Three lift-off doors on a cabinet each hang on two of these brackets, which makes 4,800 a year. Each bracket holds an upright 6 mm pin, 20 mm long, with its axis 13 mm in front of the flat face of a steel post; a 12 mm washer and the door's lug rest on the bracket's top face, and the heaviest door weighs about 10 kg, which one bracket may have to carry alone. The doors are notched round the bracket: the notch reaches 22 mm below the top face, and the door is lifted 16 mm to come off the pin; on doors that open through 180°, the notch's edge ends up beside the bracket, 5 mm from a line through the pin square to the post.

The open door limits this part more than its weight does. At 180° the notch's edge lies 5 mm to one side of the pin's line, so the bracket must stay under 10 mm wide where the edge passes it. A plain bracket, 10 mm wide all the way from the post, would touch the edge, with no room for paint or for play on the pin. The neck between post and nose is therefore 8 mm wide, which keeps 1 mm clear on each side. The nose is rounded to 5 mm radius about the pin and can be wider than the neck, because the edge comes to rest at least 5.5 mm behind the pin's axis.

Lifting sets the thickness. The notch reaches 22 mm down and rises by 16 mm, which leaves 6 mm; a bracket 5 mm thick keeps 1 mm clear.

With the whole door on one bracket, the bending stress at the post is 100 N × 13 mm / (8 × 5² / 6) = 39 MPa, which is low for S235. This steel also welds well to the post.

The outline is laser-cut, but the hole is reamed to 5.98 mm, because a pressed pin needs a closer bore than a laser leaves. The pin sits in the full 5 mm, and 15 mm stands above for washer and lug. The shape is symmetrical, so it serves left and right doors.

CAD program (FreeCAD, mm):

```python
"""Hinge bracket. The origin is on the pin's axis, in the top face; the post's face is at y = 13."""

import FreeCAD as App
import Part
from FreeCAD import Vector

HINGE_OUT = 13
HINGE_T = 5
HINGE_W = 10
HINGE_NECK = 8  # 1 mm clear of the door's notch at 180 degrees
HINGE_PIN = 6

base = Vector(0, 0, -HINGE_T)

block = Part.makeBox(HINGE_NECK, HINGE_OUT, HINGE_T, Vector(-HINGE_NECK / 2, 0, -HINGE_T))
barrel = Part.makeCylinder(HINGE_W / 2, HINGE_T, base)
pin_hole = Part.makeCylinder((HINGE_PIN - 0.02) / 2, HINGE_T, base)

bracket = block.fuse(barrel).removeSplitter().cut(pin_hole).removeSplitter()

result = bracket
Part.show(result)
```
